Two fans blow upward at an extruder barrel's heater bands, which reach 220 °C. Design the hood over them. It leads the air round them and out at the back, and shields the feeding tray above and the cover in front. Lengths x are from the barrel's drive-end joint, heights from its axis.

- Bands: 154 mm across, x 55 to 1,135; lugs up to +93; terminal boxes at the back, ±22 high, reaching 107 mm out.
- Fans: tops at -100.
- Two hoops at x 185 and 785, underside at +121, flat for 105 mm each way. The hood's top is welded to them. M6 screws stand 1 mm below them, 20 mm to the front and 80 to the back.
- Insulating board, 160 x 10 mm, under the top: M5 screws at x 105, 505 and 905, 55 mm each way.
- Flange screws end at x 39; the barrel's support, 100 mm each way, begins at 1,172.

120 a year.

The air decides the section: a channel open below, with one long side and one short. The front side hangs down to 90 mm below the axis, 10 mm above the fans. Air in front of the barrel can then only rise through the 21.5 mm gap beside the bands and pass over them. The back side ends 30 mm above the axis. There the air leaves, and the terminal boxes, which reach further out than the shroud, keep 8 mm of room.

The shroud carries only itself and the board, so 1.5 mm DC01 is enough, laser-cut and folded twice. The top, 200 mm wide, lies within the hoops' flat.

It runs from x 47 to 1,165, past all the bands, and stops 7 mm short of the support, which the deep front side would otherwise strike.

Four 9 mm holes clear the M6 screws, so that the top lies flat against the hoops.

The model, in FreeCAD:

```python
"""Barrel shroud. Leads the fans' air round the heaters and out at the rear, and keeps their heat off the tray and the front cover.
Here x starts 515 before the barrel's drive-end joint, and z 510 below its axis; +y is the back."""

import math
import FreeCAD as App
import Part
from FreeCAD import Vector

X, Y, Z = Vector(1, 0, 0), Vector(0, 1, 0), Vector(0, 0, 1)
CLEAR = {4: 4.5, 5: 5.5, 6: 6.6, 8: 9, 10: 11, 12: 13.5, 16: 17.5, 20: 22}


def both(half, centre=0):
    return (centre - half, centre + half)


def grid(us, vs):
    return [(u, v) for u in us for v in vs]


def row(first, pitch, count):
    return [first + pitch * k for k in range(count)]


HOOPS_X = (700, 1300)
SHROUD_X, SHROUD_HALF, SHROUD_HEMS, SHROUD_T = (562, 1680), 100, (420, 540), 1.5
BOARD_T = 10
BOARD_SCREWS = grid(row(620, 400, 3), both(55))
TRAY_FLOOR = 637
TRAY_SCREWS_Y = (-20, 80)


def line(a, b):
    """An edge between two (y, z) points at the shroud's drive end."""
    return Part.LineSegment(Vector(SHROUD_X[0], *a), Vector(SHROUD_X[0], *b)).toShape()


def bend(side, half, top, r):
    """The rounded top corner on the +y (side = 1) or -y (side = -1) side."""
    centre = Vector(SHROUD_X[0], side * (half - r), top - r)
    crown = (Y * side + Z) * (r * math.sqrt(0.5))
    return Part.Arc(centre + Y * (side * r), centre + crown, centre + Z * r).toShape()


def skin(half, top, r):
    """One face of the folded sheet, from hem to hem."""
    return [
        line((half, SHROUD_HEMS[1]), (half, top - r)),
        bend(1, half, top, r),
        line((half - r, top), (r - half, top)),
        bend(-1, half, top, r),
        line((-half, top - r), (-half, SHROUD_HEMS[0])),
    ]


def drills(d, span, spots):
    return [Part.makeCylinder(d / 2, span[1] - span[0], Vector(x, y, span[0]), Z) for x, y in spots]


HOOP_T = 6
SHROUD_TOP = TRAY_FLOOR - HOOP_T
BOARD_Z = (SHROUD_TOP - SHROUD_T - BOARD_T, SHROUD_TOP - SHROUD_T)

inner_half = SHROUD_HALF - SHROUD_T
edges = skin(SHROUD_HALF, SHROUD_TOP, 2 * SHROUD_T) + skin(inner_half, BOARD_Z[1], SHROUD_T)
edges.append(line((SHROUD_HALF, SHROUD_HEMS[1]), (inner_half, SHROUD_HEMS[1])))
edges.append(line((-SHROUD_HALF, SHROUD_HEMS[0]), (-inner_half, SHROUD_HEMS[0])))
section = Part.Face(Part.Wire(Part.sortEdges(edges)[0]))
part = section.extrude(X * (SHROUD_X[1] - SHROUD_X[0]))

holes = drills(CLEAR[5], (BOARD_Z[1], SHROUD_TOP), BOARD_SCREWS)
holes += drills(CLEAR[8], (BOARD_Z[1], SHROUD_TOP), grid(HOOPS_X, TRAY_SCREWS_Y))
part = part.cut(Part.makeCompound(holes))

result = part
Part.show(result)
```
